We need a holder for a small safety switch that rides on a lift carriage and feels a sleeve on the ball nut. Origin: the screw's axis, level with the carriage's top; x to the rear, y across.

The carriage offers a flat land from x = -29 to -17, with M3 threads at (-25, -14) and (-25, -24). The switch is 6.4 mm thick, and its plunger must point at the axis, so its back lies in the plane y = -3.2. Its two M2 screws pass through it at x = -21.6, heights 30.25 and 39.75.

A plate rests on the carriage's top from x = -20 to the rear, and covers the last 3 mm of the land. It is 8 mm thick and can rise by 8 more. The switch must react to 2.3 mm of nut travel, so it may not wander. The load is only the plunger's spring. Dry clean room; 40 a year.

The switch sits partly over a moving plate, so the holder has to pass in front of that plate and then reach over it. One angle of 2 mm stainless 304, laser cut and bent once, does both.

Its foot lies on the carriage, 26 mm long, with two 3.4 mm holes. The upright's face stands at y = -3.2 and ends 45 mm up. Up to a height of 24 mm the part is only 8 mm wide and stays 1 mm in front of the plate. Above that an ear widens it to 12 mm, which leaves 4.6 mm of metal behind the centres of the switch's holes. The plate rises to 16 mm at most, 8 below the ear.

The holes for the switch are threaded M2 in the sheet, so there are no loose nuts. The inside bend radius is 2 mm.

The part in CadQuery (millimetres):

```python
"""Switch bracket. Origin on the screw's axis, level with the carriage's top. Its ear reaches over the nut plate."""

import cadquery as cq

CLEARANCE = {2: 2.4, 3: 3.4, 4: 4.5, 5: 5.5, 6: 6.6}
CARRIAGE_FRONT = -29
NUT_L = 40
NUT_FLANGE_T = 10
SWITCH_SCREWS_Y = (-4.75, 4.75)
SWITCH_T = 6.4
SWITCH_TOP = 7.3  # from a switch's screws to the face that its plunger leaves
CAM_D = 28
CAM_SEAT = 8
WAIST_AT = 13
CAM_H = NUT_L - NUT_FLANGE_T - CAM_SEAT  # this height, and the cam switch's, count from the carriage's top
CAM_SWITCH_X = -CAM_D / 2 - 0.3 - SWITCH_TOP
CAM_SWITCH_H = CAM_H + WAIST_AT
ANGLE_T, ANGLE_W, ANGLE_FOOT, ANGLE_H, ANGLE_EAR, ANGLE_EAR_H = 2, 8, 26, 45, 4, 24  # the cam switch's bracket
ANGLE_SCREWS = [(CARRIAGE_FRONT + ANGLE_W / 2, y) for y in (-14, -24)]


def bent(plane, start, corner, height, length, thickness, radius):
    """A bent sheet: a foot from start to the outside corner, and a wall up from there."""
    outer = radius + thickness
    return (
        plane.moveTo(start, 0)
        .lineTo(corner - outer, 0)
        .tangentArcPoint((corner, outer), relative=False)
        .lineTo(corner, height)
        .lineTo(corner - thickness, height)
        .lineTo(corner - thickness, outer)
        .tangentArcPoint((corner - outer, thickness), relative=False)
        .lineTo(start, thickness)
        .close()
        .extrude(length)
    )


face = -SWITCH_T / 2
ear_x = CARRIAGE_FRONT + ANGLE_W

bracket = bent(
    cq.Workplane("YZ", origin=(CARRIAGE_FRONT, 0, 0)),
    face - ANGLE_FOOT, face, ANGLE_H, ANGLE_W + ANGLE_EAR, ANGLE_T, ANGLE_T,
)
below_ear = (
    cq.Workplane("XZ", origin=(ear_x, 0, -ANGLE_H))
    .rect(-ear_x, ANGLE_H + ANGLE_EAR_H, centered=False)
    .extrude(2 * ANGLE_FOOT)
    .edges("|Y")
    .fillet(1)
)
bracket = bracket.cut(below_ear)

bracket = (
    bracket.copyWorkplane(cq.Workplane("XY", origin=(0, 0, ANGLE_T)))
    .pushPoints(ANGLE_SCREWS)
    .hole(CLEARANCE[3])
)
bracket = (
    bracket.copyWorkplane(cq.Workplane("ZX", origin=(0, face, 0)))
    .pushPoints([(CAM_SWITCH_H + h, CAM_SWITCH_X) for h in SWITCH_SCREWS_Y])
    .hole(2, ANGLE_T)  # M2
)

result = bracket
```
